- Takes the drive from a lying motor to an upright rotor: 26,500 rpm in, about 7,300 out, with up to 5.9 mN m at the rotor.
- Datum: rotor axis, with z = 0 at the motor's axis.
- Pinion: brass, 11 teeth, module 0.4, 20°, tip radius 2.64; it lies 5.5 to 9.5 from the rotor axis.
- Below: a bearing tower 6.8 across, top at z 3.2, whose bush ends at z 3.25. The rotor needs 0.1 of float there.
- Shaft: steel, 2 mm, with a knurled end 1.7 across that must finish at z 6.7. It turns with the gear.
- Around: a bore of 19. Above: a fixed cover with a 5.2 hole at z 5 to 6.1; its rim, beyond radius 8.3, reaches down to z 4.4.
- Rotor hub: rests at z 8.9. Its socket is 3.7 across with flats 3.0 apart, 2.3 deep. A 1.4 mm screw comes down the middle to z 8.2.
- 400,000 a year, running dry.

26,500 / 7,300 is 3.63, so 11 pinion teeth want 40 here. Acetal runs dry on brass, and moulding gives the teeth, web and hub post in one piece at no cutting cost.

The teeth face down on a rim 18 mm across, 0.5 mm clear of the bore. They lie between radii 7.8 and 8.6 and are 0.95 mm high. The peak load on them is small: 5.9 / 8.2 = 0.7 N. The web steps up in the middle to clear the bearing tower, which lets the gear sit low around it.

A 4 mm post passes through the cover and ends in a 3.6 mm spigot with flats 2.9 apart, which carry the torque into the hub. The shaft presses into a 1.64 mm blind bore. Its floor at z 6.7 stops the shaft, so the shaft's length, not the fitter's hand, sets the float. Above that floor is a 1.1 mm pilot for the hub screw.

CAD program (CadQuery, mm):

```python
"""Crown gear."""

import cadquery as cq

PILOT_D = 1.1
CROWN_TEETH = 40
TOOTH_TIP_Z, TOOTH_ROOT_Z = 1.95, 2.9
TOOTH_INNER, TOOTH_OUTER = (7.8, 0.32, 0.85), (8.6, 0.2, 1.24)  # radius, thickness at tip and at root
CROWN_R, CROWN_T = 9, 0.95
BUSH_L = 2
BUSH_HIGH = 1.25
TOWER_D = 6.8
FLOAT_DOWN = 0.1
GEAR_Z = BUSH_HIGH + BUSH_L + FLOAT_DOWN
SHAFT_HIGH = 6.7
KNURL_D = 1.7
KNURL_TIGHT = 0.06
POST_OD, SPIGOT_D, SPIGOT_FLAT, SPIGOT_H = 4, 3.6, 1.45, 2.2
PLATE_Z = 8.9


def turned(points):
    """A solid of revolution about z from its half section, (r, z)."""
    return cq.Workplane("XZ").polyline(points).close().revolve(360, (0, 0, 0), (0, 1, 0))


def tooth_section(tip, root):
    return [(-tip / 2, TOOTH_TIP_Z), (tip / 2, TOOTH_TIP_Z), (root / 2, TOOTH_ROOT_Z), (-root / 2, TOOTH_ROOT_Z)]


def crown_tooth():
    return (
        cq.Workplane("YZ", origin=(TOOTH_INNER[0], 0, 0))
        .polyline(tooth_section(*TOOTH_INNER[1:])).close()
        .workplane(offset=TOOTH_OUTER[0] - TOOTH_INNER[0])
        .polyline(tooth_section(*TOOTH_OUTER[1:])).close()
        .loft(ruled=True)
    )


web, hat, post = TOOTH_ROOT_Z + CROWN_T, GEAR_Z + 0.3, TOWER_D / 2 + 0.4
gear = turned([
    (0, GEAR_Z), (POST_OD / 2 - 0.2, GEAR_Z), (POST_OD / 2, hat), (post, hat),
    (post + 0.3, TOOTH_ROOT_Z), (CROWN_R, TOOTH_ROOT_Z), (CROWN_R, web),
    (post + 1.1, web), (post + 0.7, hat + 0.9), (POST_OD / 2 + 0.05, hat + 0.9),
    (POST_OD / 2, PLATE_Z), (SPIGOT_D / 2, PLATE_Z),
    (SPIGOT_D / 2, PLATE_Z + SPIGOT_H - 0.25), (SPIGOT_D / 2 - 0.25, PLATE_Z + SPIGOT_H),
    (0, PLATE_Z + SPIGOT_H),
])

tooth = crown_tooth().val()
teeth = cq.Workplane("XY").polarArray(0, 0, 360, CROWN_TEETH).eachpoint(lambda loc: tooth.moved(loc))
gear = gear.union(teeth)

holes = cq.Workplane("XY").polarArray(6.3, 0, 360, 6).circle(1).extrude(web + 0.1)
flats = (
    cq.Workplane("XY", origin=(0, 0, PLATE_Z))
    .pushPoints([(s * (SPIGOT_FLAT + 3) / 2, 0) for s in (-1, 1)])
    .rect(3 - SPIGOT_FLAT, 6)
    .extrude(3)
)
gear = gear.cut(holes).cut(flats)

# the shaft is pressed up to the floor of its blind bore, which sets the end float; above it, the hub screw's pilot
r = (KNURL_D - KNURL_TIGHT) / 2
bore = turned([(0, GEAR_Z), (r + 0.25, GEAR_Z), (r, GEAR_Z + 0.25), (r, SHAFT_HIGH), (0, SHAFT_HIGH)])
pilot = (
    cq.Workplane("XY", origin=(0, 0, SHAFT_HIGH + 1))
    .circle(PILOT_D / 2)
    .extrude(PLATE_Z + 3 - (SHAFT_HIGH + 1))
)
gear = gear.cut(bore).cut(pilot)

result = gear
```
